Needed: the ground plate for the two front parking legs of a 700 kg sprayer, ten a year. The leg is a 35 mm square steel tube that stands upright on the plate and is welded to it all round; its middle is the datum. One leg bears up to 3.4 kN. The full tank makes the machine want to tip forward, so the plate must support it at least 150 mm ahead of the leg. On uneven ground the whole load can stand on the front edge. On soft soil keep the mean pressure under 150 kPa. Outward, stay within 50 mm of the datum, or the plate sticks out past the machine's side. Left and right legs mirror each other, and we would like to stock one plate for both.

The load wants reach to the front, and the machine's side forbids width outward, so the plate is lopsided: 30 mm outward, 90 inward, 90 back and 200 forward of the leg. The front edge is 55 mm wide on the inner side, and a slanted edge joins it to the outer side. The area is about 29,200 mm², so 3.4 kN presses with some 118 kPa.

Thickness follows from standing on the front edge. The lever to the leg's face is 182 mm: 3,434 x 182.5 = 627 N m over a section 120 mm wide. At 12 mm that is a mean of 218 MPa, and S355 leaves room for the peak beside the leg. At 8 mm it would be 490 MPa and the plate would bend.

It is laser-cut flat, without holes or bends, so turning it over makes the other hand. Corners have a 10 mm radius.

CAD program (OpenSCAD, mm):

```openscad
// Front foot. The leg stands on the origin, and +x points to the machine's middle; the other side's plate is turned over.

$fn = 96;

// from the leg's middle
FOOT_T = 12;
FOOT_OUT = 30;
FOOT_IN = 90;
FOOT_HEEL = 90;
FOOT_TOE = 200;
FOOT_TOE_W = 55;
FOOT_R = 10;

module plan() {
    offset(r = FOOT_R)
        offset(delta = -FOOT_R)
            polygon([
                [-FOOT_OUT, -FOOT_HEEL],
                [FOOT_IN, -FOOT_HEEL],
                [FOOT_IN, FOOT_TOE],
                [FOOT_IN - FOOT_TOE_W, FOOT_TOE],
                [-FOOT_OUT, FOOT_OUT]
            ]);
}

linear_extrude(height = FOOT_T)
    plan();
```
